An upright is needed for each rear corner of a welded furnace casing, to tie the side sheet to the rear sheet and carry lifting load down to the base.

Requirements, measured from the casing's outer corner:
- The outer faces of both 2 mm sheets lie 3 inside the casing's outline. The rear sheet ends 5 from the side outline, the side sheet 3 from the rear outline.
- It stands on the base plate and ends under the top angles, 997 higher.
- An eye bolt above the corner can pull up with 2800 N.
- The left one carries welded studs for 8 mm cable clips on its rear face, 20 from the corner.
- It is painted with the casing, indoors, at up to 60 °C.
- 120 a year, the same piece left and right.

Two sheets meeting at a corner, with 3 of depth outside each, call for an equal angle laid over them. I take S235 angle bar, 40 x 40 x 3. The 3 mm legs come flush with the casing's outline and hide both sheet edges.

The sheets as the brief ends them don't fit into rolled bar, though. The bar has a root radius of about 6, and the post is drawn with it: the side sheet runs 6 too far into it and the rear sheet 4, and neither lies flat on its leg. I ask the sheets' designer to end both 9 from the outline at the rear corners, before anything is cut: each side sheet gets 6 shorter at its rear edge, and the rear sheet 4 narrower at each side.

The 40 legs then overlap both sheets by 31, which is enough for a weld along the leg's edge. They also put the cable studs, 20 from the corner, in the middle of a flat face.

Lifting hardly loads it: the section is 239 mm², so 2800 N gives 12 MPa.

The bar is sawn square at both ends to 997 and welded in. With equal legs and no holes, one piece serves both corners when turned round.

The part in FreeCAD (millimetres):

```python
"""Rear post."""

import FreeCAD as App
import Part
from FreeCAD import Vector

BODY_H = 1040
BODY_Z0 = 630
BODY_Z1 = BODY_Z0 + BODY_H
FRAME_T = 3
ANGLE = 40  # top angles and rear posts
ROOT_R = 6  # of the rolled bar; the sheets must end clear of it, 9 from the outline
IN_Z0 = BODY_Z0 + FRAME_T


def angle_section(leg, t):
    """Section of an equal angle with its heel at the origin and its legs along +x and +y."""
    points = [
        Vector(0, 0, 0),
        Vector(leg, 0, 0),
        Vector(leg, t, 0),
        Vector(t, t, 0),
        Vector(t, leg, 0),
        Vector(0, leg, 0),
        Vector(0, 0, 0),
    ]
    return Part.Face(Part.makePolygon(points))


post = angle_section(ANGLE, FRAME_T).extrude(Vector(0, 0, BODY_Z1 - ANGLE - IN_Z0))
root = [edge for edge in post.Edges if all(abs(v.X - FRAME_T) + abs(v.Y - FRAME_T) < 0.01 for v in edge.Vertexes)]
post = post.makeFillet(ROOT_R, root)

result = post
Part.show(result)
```
